We need a bright ring that finishes the mouth of a faceted plastic ball on a face roller and joins the ball for good to its bearing bush. Datum: the ball's mouth, depths going into the ball.

**Ball:** it is of chromed ABS. The mouth has 16 sides and is 16 mm across corners. The socket is 14.58 mm wide there, narrows by 0.6° a side and is 22.2 mm deep, with a rounded floor. A round rib runs along it, centred 7.3 mm from the axis; its radius grows from 0.9 mm at the mouth to 1.13 mm at the floor.

**Bush:** its 12 mm flange faces the ball 1 mm outside the mouth. Its body is 10.68 mm there, with the same taper, and six ribs measure 10.86 mm over their crests at the mouth. Two springy claws carry barbs, 11.2 mm across, whose undersides lie 19.35 mm deep.

The joint takes a 50 N pull and 50 N sideways. Stay within 17.5 mm outside, as a second head turns close by. Cream and damp reach the ring. Volume is 200,000 a year.

Moulded ABS can be chromed to a bright ring and glues well to a plastic ball. Plate the rim alone, though, and keep the spigot, the bore and the ball's socket bare. Plating is some 0.03 mm thick: on both spigot and socket it would fill the 0.05 mm left for glue, and in the bore it would nearly double the ribs' grip of 0.04 mm a side. The bush's claws do the bending, so the collar can be a stiff, plain tube with a wall of about 1.8 mm.

Outside the mouth sits a rim 1 mm thick, with 16 sides to match the ball and a bevelled edge. A groove along the spigot fits over the socket's rib, so the corners line up. Under the groove the wall is only 0.96 mm.

The spigot leaves 0.05 mm a side for glue over 13.6 mm of depth. That is about 620 mm², so a 50 N pull loads the glue by only 0.08 MPa. Deeper in, the spigot narrows to 12.8 mm, which leaves a well for spare glue, away from the claws.

The bore is 10.8 mm at the face, with a lead-in and 0.6° of draft, so the bush's ribs grip it evenly. It ends 19.1 mm deep, 0.25 mm short of the barbs, and that end face is their catch.

The model, in CadQuery:

```python
"""Collar. The bright ring at the ball's mouth. Its spigot is glued into the ball; the coned end leaves a well for spare glue, and is the claws' catch.

Heights (z) are from the ball's centre and rise into the ball: the mouth is at -12.6, so a depth from the mouth is z + 12.6.
"""

from math import cos, pi, radians, sin, tan
import cadquery as cq

FACETS = 16
MOUTH_R, MOUTH_Z = 8, -12.6
SOCKET_D = 14.6
SOCKET_TOP_Z = 9.6
KEY_R = 0.9
SEAT_DRAFT = 0.6
COLLAR_T, COLLAR_BEVEL, COLLAR_FACE_R, RIM_TAPER = 1, 0.4, 6.4, 0.03
GLUE_GAP, GLUE_TOP_Z, SPIGOT_TOP_Z, SPIGOT_TOP_D = 0.05, 1, 6.5, 12.8
HUB_D, HUB_CHAMFER = 10.8, 0.2
COLLAR_Z = MOUTH_Z - COLLAR_T


def profile(*corners):
    """A half section of (radius, height) corners, to be revolved about z."""
    return cq.Workplane("XZ").polyline(corners).close()


def corners(rings):
    """The corners of the facets, ring by ring."""
    turns = [2 * pi * k / FACETS for k in range(FACETS)]
    return [[cq.Vector(r * cos(a), r * sin(a), z) for a in turns] for r, z in rings]


def faceted(rings):
    """The solid with flat facets between the rings."""
    rows = corners(rings)
    outlines = [rows[0], rows[-1]]
    for low, high in zip(rows, rows[1:]):
        outlines += [[low[k - 1], low[k], high[k], high[k - 1]] for k in range(FACETS)]
    faces = [cq.Face.makeFromWires(cq.Wire.makePolygon(outline, close=True)) for outline in outlines]
    return cq.Workplane(obj=cq.Solid.makeSolid(cq.Shell.makeShell(faces)))


def seat(d, z):
    """The (radius, height) of a drafted seat that is d across at the collar's face."""
    return d / 2 - (z - COLLAR_Z) * tan(radians(SEAT_DRAFT)), z


def key(gap=0):
    """The round rib along the ball's socket that brings the collar's facets into line."""
    return (
        cq.Workplane("XY", origin=(0, 0, MOUTH_Z))
        .center(SOCKET_D / 2, 0)
        .circle(KEY_R + gap)
        .extrude(SOCKET_TOP_Z - MOUTH_Z, taper=-SEAT_DRAFT)
    )


def hub_bore():
    """The bush's room in the collar: a lead-in and a plain, drafted bore."""
    return profile((0, COLLAR_Z), (HUB_D / 2 + HUB_CHAMFER, COLLAR_Z), seat(HUB_D, COLLAR_Z + 2 * HUB_CHAMFER),
                   seat(HUB_D, SPIGOT_TOP_Z), (0, SPIGOT_TOP_Z)).revolve(360, (0, 0, 0), (0, 1, 0))


spigot = SOCKET_D - 2 * GLUE_GAP
collar = (
    profile((0, MOUTH_Z), seat(spigot, MOUTH_Z), seat(spigot, GLUE_TOP_Z), (SPIGOT_TOP_D / 2, SPIGOT_TOP_Z), (0, SPIGOT_TOP_Z))
    .revolve(360, (0, 0, 0), (0, 1, 0))
    .cut(key(GLUE_GAP))
    .union(faceted([(MOUTH_R, MOUTH_Z), (MOUTH_R - RIM_TAPER, COLLAR_Z + COLLAR_BEVEL), (COLLAR_FACE_R, COLLAR_Z)]))
    .cut(hub_bore())
)

result = collar
```
